Each side brush of a cleaning robot hangs from an upright shaft driven by a belt near the top of the machine. Heights are above the floor.

The shaft runs in a plastic tower whose bore tapers from 7.5 mm at 54.9 to 6.7 mm at 18. The tower's top face is at 54.75. A 1.5 mm round belt arrives at 57 from a pulley of 6 mm pitch radius at 296 rpm; the brush must turn at 148. Above the belt there is room of radius 15 up to a fixed stop at 59.6, which backs the shaft while a brush is screwed on.

The brush hub has a hexagon socket, 5.7 mm across flats, from 17.7 down to 9.3. A 2.6 mm self-tapping screw enters from below and reaches 15.7. Torque is 10 mN m, more when hair jams the brush. Two per robot: 200,000 a year.

Pulley, shaft and brush drive are moulded as one acetal piece, which saves two joints and runs greased in the plastic tower. Halving the speed sets the pulley's pitch radius at 12 mm; its flanges reach 12.9 mm, inside the 15 mm allowed.

The shaft tapers from 7.3 mm under the pulley to 6.5 mm at its foot. That taper is the mould's draft, and it follows the tower's bore with about 0.2 mm of clearance all the way down. Below it, a hexagon of 5.5 mm across flats enters the brush hub and carries the torque, so the screw only holds the brush up.

A solid shaft would cool slowly and sink. It is cored from the top to leave walls near 1.6 mm, and the screw's pilot cores it from below, with 2 mm of solid left between. The pulley is hollowed to a thin web with crossed ribs. Two slides form the groove.

The part in CadQuery (millimetres):

```python
"""Brush shaft. Pulley, shaft and hexagon in one"""

from math import cos, radians, tan
import cadquery as cq


def lean(height, draft=1):
    """How far a face with that draft falls back over its height."""
    return abs(height) * tan(radians(draft))


THIN = 1.6
RIB = 1.2
PIN_DRAFT = 0.6
END_PLAY = 0.15
PILOT_D = 2.1
DOME_Z = 18
SPINDLE_D = 7.3
HEXAGON = 5.5
HEXAGON_Z = 9.3
BELT_Z = 57
BELT_D = 1.5
LARGE_PULLEY_R = 12
PULLEY_W = 4.2
PULLEY_Z, PULLEY_TOP = BELT_Z - PULLEY_W / 2, BELT_Z + PULLEY_W / 2


def post(root, tip, d, draft=PIN_DRAFT):
    """A round boss or hole that measures d at the tip and widens toward the root."""
    wide = d / 2 + lean(tip - root, draft)
    cone = cq.Solid.makeCone(
        wide, d / 2, abs(tip - root), cq.Vector(0, 0, root), cq.Vector(0, 0, 1 if tip > root else -1)
    )
    return cq.Workplane(obj=cone)


def pulley_rim(pitch_r):
    """The outline of a pulley with a groove for the round belt, from its foot to its top."""
    root, flange = pitch_r - BELT_D / 2, pitch_r + 0.9
    return [
        (flange, PULLEY_Z),
        (flange, BELT_Z - 1.3),
        (root, BELT_Z - 0.45),
        (root, BELT_Z + 0.45),
        (flange, BELT_Z + 1.3),
        (flange, PULLEY_TOP),
    ]


web, neck, rim = PULLEY_Z + THIN, DOME_Z - 0.3, LARGE_PULLEY_R - BELT_D / 2 - 1.4

pulley = (
    cq.Workplane("XZ")
    .polyline([(0, PULLEY_Z), *pulley_rim(LARGE_PULLEY_R), (rim, PULLEY_TOP), (rim - END_PLAY, web), (0, web)])
    .close()
    .revolve(360, (0, 0, 0), (0, 1, 0))
)

rib_length, rib_height = 2 * (rim + 0.5), PULLEY_TOP - 0.5 - web
rib_plane = cq.Workplane("XY", origin=(0, 0, web))
ribs = rib_plane.rect(rib_length, RIB).extrude(rib_height).union(
    rib_plane.rect(RIB, rib_length).extrude(rib_height)
)

hexagon = (
    cq.Workplane("XY", origin=(0, 0, neck))
    .workplane(invert=True)
    .polygon(6, HEXAGON / cos(radians(30)))
    .extrude(neck - HEXAGON_Z, taper=PIN_DRAFT)
)

shaft = (
    pulley
    .union(ribs)
    .union(post(web, PULLEY_TOP, SPINDLE_D))
    .union(post(PULLEY_Z, neck, SPINDLE_D - 2 * lean(PULLEY_Z - neck, PIN_DRAFT)))
    .union(hexagon)
    .cut(post(PULLEY_TOP, neck + 4, 3.4))
)

# Pilot hole for a self-tapping screw, with a lead-in.
floor = neck + 2
shaft = (
    shaft
    .cut(post(HEXAGON_Z, floor, PILOT_D - 2 * lean(floor - HEXAGON_Z, PIN_DRAFT)))
    .cut(post(HEXAGON_Z, HEXAGON_Z + 0.4, PILOT_D - 0.2, 45))
)

result = shaft
```
